- Job: keep fingers, clippings and direct splashes off a breather membrane on a robot mower's sealed case, while air still passes.
- Datum: the case's surface, z = 0.
- The membrane, 19 mm across and 0.6 mm thick, lies on that surface over a 12 mm hole.
- A plastic ring stands round it: 26 mm outside, 21 mm inside, 6 mm high, with a 1.5 mm radius at its outer foot.
- The cap goes on by hand, without tools or glue, and must survive vibration.
- Outdoors, but under the mower's outer shell. No load beyond handling.
- 12,000 a year.

With no glue and no tools, the cap has to hold by its own stretch, so it is moulded in TPE. Its bore is 25.3 to 25.4 mm on a 26 mm ring, a stretch of a little under 3%. The wall is about 2 mm thick.

The bore is 5 mm deep on a ring 6 mm high. The roof therefore lands on the ring while the mouth stays 1 mm above the case, clear of most of the foot's radius and open to a fingernail for removal.

The roof is closed and 1.6 mm thick. It stands more than 5 mm above the membrane, so a light push does not reach it.

Holes in the roof would lie straight over the membrane. Drops and fine clippings would fall through, and as the ring has no drain, water would stand on the membrane and shut off the air. The air is therefore led round the ring: by four grooves, 4 mm wide and 0.8 mm deep, that start 9 mm from the axis, cross the roof's underside and run down the bore to the mouth. They narrow upward by 1° a side, so that they leave the mould with the bore, and leave 0.8 mm of roof and over 1 mm of wall.

The grooves open about 12 mm², against 113 mm² in the hole below. That is enough for the slow breathing of a case: even 10 litres of air that cool by 20 °C in ten minutes draw in only 1.1 cm³ a second, at under 0.1 m/s.

CAD program (FreeCAD, mm):

```python
"""Vent cap. Soft, and stretched over the vent's ring; its mouth is z = 0."""

import math

import FreeCAD as App
import Part
from FreeCAD import Vector

profile = [(12.72, 0), (14.8, 0), (14.6, 6.6), (0, 6.6), (0, 5), (12.64, 5)]
points = [Vector(x, 0, z) for x, z in profile]
face = Part.Face(Part.makePolygon(points + points[:1]))
cap = face.revolve(Vector(0, 0, 0), Vector(0, 0, 1), 360)


def rectangle(inset, z):
    x0, x1 = 9 + inset, 9 + 4.5 - inset
    y = 4 / 2 - inset
    corners = [Vector(x0, -y, z), Vector(x1, -y, z), Vector(x1, y, z), Vector(x0, y, z)]
    return Part.makePolygon(corners + corners[:1])


# grooves that lead the air over the ring and down to the mouth
inset = 5.8 * math.tan(math.radians(1))
groove = Part.makeLoft([rectangle(0, 0), rectangle(inset, 5.8)], True, True)
grooves = [groove.rotated(Vector(0, 0, 0), Vector(0, 0, 1), 90 * i) for i in range(4)]

result = cap.cut(grooves).removeSplitter()
Part.show(result)
```
